This is the rigid part of a generator's transport wheel. A soft tread, 6 mm thick, is moulded over it afterwards; the finished wheel is 104 mm across and 24 mm wide. Distances run outward from the axle's collar, which the wheel runs against.
- Axle: fixed, 11.9 mm across, ending at 21 mm. The collar is a 17 mm hexagon.
- A retaining clip has its inner face at 17.3 mm and reaches 10 mm from the axis.
- A cap closes the outer side. It is 7 mm deep and lies level with the wheel's face at 24 mm. Its skirt is 27 mm across, with a 28 mm bead from 2 to 4.3 mm above its inner edge; it snaps in.
- Load: 170 N a wheel, twice that off a kerb. Walking pace, short trips.
- Grit, rain, frost.
- 60,000 a year.

At walking pace and on short trips a plain plastic bore will do: 170 N on a 12 × 16.7 mm bearing is under 1 MPa. I mould the wheel in impact-grade PP, cored from the back with walls of about 2.5 mm.

The hub is 16.7 mm long between collar and clip, which leaves about 0.6 mm of end play. Its bore tapers for the mould from 12.5 mm inside to 12.2 mm outside, so the play on the axle is 0.6 to 0.3 mm. The wheel can wobble a little; a smaller bore, reamed straight, would cure it, at the cost of another operation.

Eight wedge-shaped pockets, 7 mm deep, fold the outer face into spokes and stiffen it without thick plastic. The rim is 92 mm across and reaches the full 24 mm, so the tread is backed over its whole width.

On the outside a 28 mm recess starts at 17 mm and clears the clip. A bead of 27.2 mm near its mouth holds the cap.

The model, in FreeCAD:

```python
"""Wheel."""

import math
import FreeCAD as App
import Part
from FreeCAD import Vector

THIN = 2.5  # thickness of the walls
AXLE_D = 12
WHEEL_W = 24
RIM_R = 46
HUB_L = 17


def turned(*section):
    """A solid of revolution about z, from the corners (radius, z) of its section."""
    points = [Vector(r, 0, z) for r, z in section]
    face = Part.Face(Part.makePolygon(points + points[:1]))
    return face.revolve(Vector(0, 0, 0), Vector(0, 0, 1), 360)


def boss(bottom, top):
    """A round, drafted feature between two levels (height, radius)."""
    (z0, r0), (z1, r1) = bottom, top
    return Part.makeCone(r0, r1, z1 - z0, Vector(0, 0, z0))


def pocket_outline(height, inset):
    """The rounded trapezoid between two spokes, moved inward by inset."""
    slope = 6 / 15.5
    radius = max(2 - inset, 1)
    core = inset + radius  # the corners of the core are the centres of the roundings
    x0, x1 = 23 + core, 38.5 - core
    y0, y1 = (4.5 + slope * (x - 23) - core * math.hypot(1, slope) for x in (x0, x1))
    corners = [(x0, -y0), (x1, -y1), (x1, y1), (x0, y0), (x0, -y0)]
    wire = Part.makePolygon([Vector(x, y, height) for x, y in corners])
    return wire.makeOffset2D(radius).Wires[0]


def wheel_body(t):
    body = (
        boss((-t, RIM_R - t), (WHEEL_W - 3 - t, RIM_R - 0.25 - t))
        .fuse(boss((10, 21 - t), (WHEEL_W - t, 20 - t)))
        .cut(boss((HUB_L - t, 14 + 0.8 * t), (WHEEL_W + 1, 14.1 + 0.8 * t)))
    )
    pocket = Part.makeLoft(
        [
            pocket_outline(14 - t, 2.5 - 0.7 * t),
            pocket_outline(WHEEL_W - 2 - t, -0.7 * t),
        ],
        True,  # solid
        True,  # ruled
    )
    for k in range(8):
        body = body.cut(pocket.rotated(Vector(0, 0, 0), Vector(0, 0, 1), 45 * k))
    return body


def make_wheel():
    return (
        wheel_body(0)
        .cut(wheel_body(THIN))
        .fuse(turned((41.5, WHEEL_W - 4), (RIM_R - 0.24, WHEEL_W - 4), (RIM_R - 0.3, WHEEL_W), (42.5, WHEEL_W)))  # rim
        .fuse(turned((14.2, WHEEL_W - 2.6), (13.62, WHEEL_W - 2.6), (13.7, WHEEL_W - 1.6), (14.2, WHEEL_W - 0.2)))  # bead for the cap
        .fuse(boss((0.3, 8.8), (16, 9)))  # hub sleeve
        .cut(boss((0, AXLE_D / 2 + 0.25), (18, AXLE_D / 2 + 0.09)))
    )


result = make_wheel()
Part.show(result)
```
